A toughened pane 4 mm thick must sit in a door's wooden upright without rattling or touching anything hard when the door shuts. The upright has a slot 7 mm wide and 8 mm deep, straight for 529 mm, and the pane's edge should stay 2 mm above the slot's floor; between the door's crosspieces 527 mm of the upright is in view. What holds the pane is put on the glass first, the upright is then pushed over it and glued in place, and 100,000 are needed a year.

Soft material has to lie on both faces of the glass and under its edge, so the section is a U. I extrude it in TPE and cut it to 527 mm, the length in view, which fits the straight part of the slot.

The U is 7 mm wide, filling the slot, with walls of 1.5 mm. At 7.5 mm high it stays 0.5 mm below the slot's mouth. A small rib inside each wall stands 0.35 mm into the 4 mm gap. The ribs hold the strip on the glass during assembly, and the slot's walls then press them against it.

The base is 1.2 mm thick with a narrow bead that rises to 2 mm. The pane's edge rests on that bead, which can squash a little to centre it. The heel narrows to 5.6 mm, so the upright's slot finds it easily when pushed on.

The part in OpenSCAD (millimetres):

```openscad
// Stile strip.

$fn = 96;

DOOR_H = 637;
FRAME = 55;
SIGHT_H = DOOR_H - 2 * FRAME;
PANE_LAP = 6;
GLASS = 4;
SLOT_W = 7;
SLOT_DEPTH = 8;
STRIP_H = 7.5;
STRIP_FLOOR = 1.2;
STRIP_RIB_Y = 5;
STRIP_SQUEEZE = 0.35;
STRIP_LEAD = 0.7;

// A soft U round the pane's edge: its heel leads it in, a bead centres the pane and two ribs grip it; y from the slot's floor.
module strip_section() {
    face = GLASS / 2;
    wall = SLOT_W / 2;
    half = [
        [0, wall - STRIP_LEAD], [3 * STRIP_LEAD, wall], [STRIP_H, wall], [STRIP_H, face],
        [STRIP_RIB_Y + 1, face], [STRIP_RIB_Y, face - STRIP_SQUEEZE], [STRIP_RIB_Y - 1, face],
        [STRIP_FLOOR, face], [STRIP_FLOOR, 0.6], [SLOT_DEPTH - PANE_LAP, 0.3]
    ];
    polygon(concat(half, [for (i = [len(half) - 1 : -1 : 0]) [half[i][0], -half[i][1]]]));
}

length = SIGHT_H;

rotate([90, 0, 90])
    linear_extrude(height = length, center = true)
        strip_section();
```
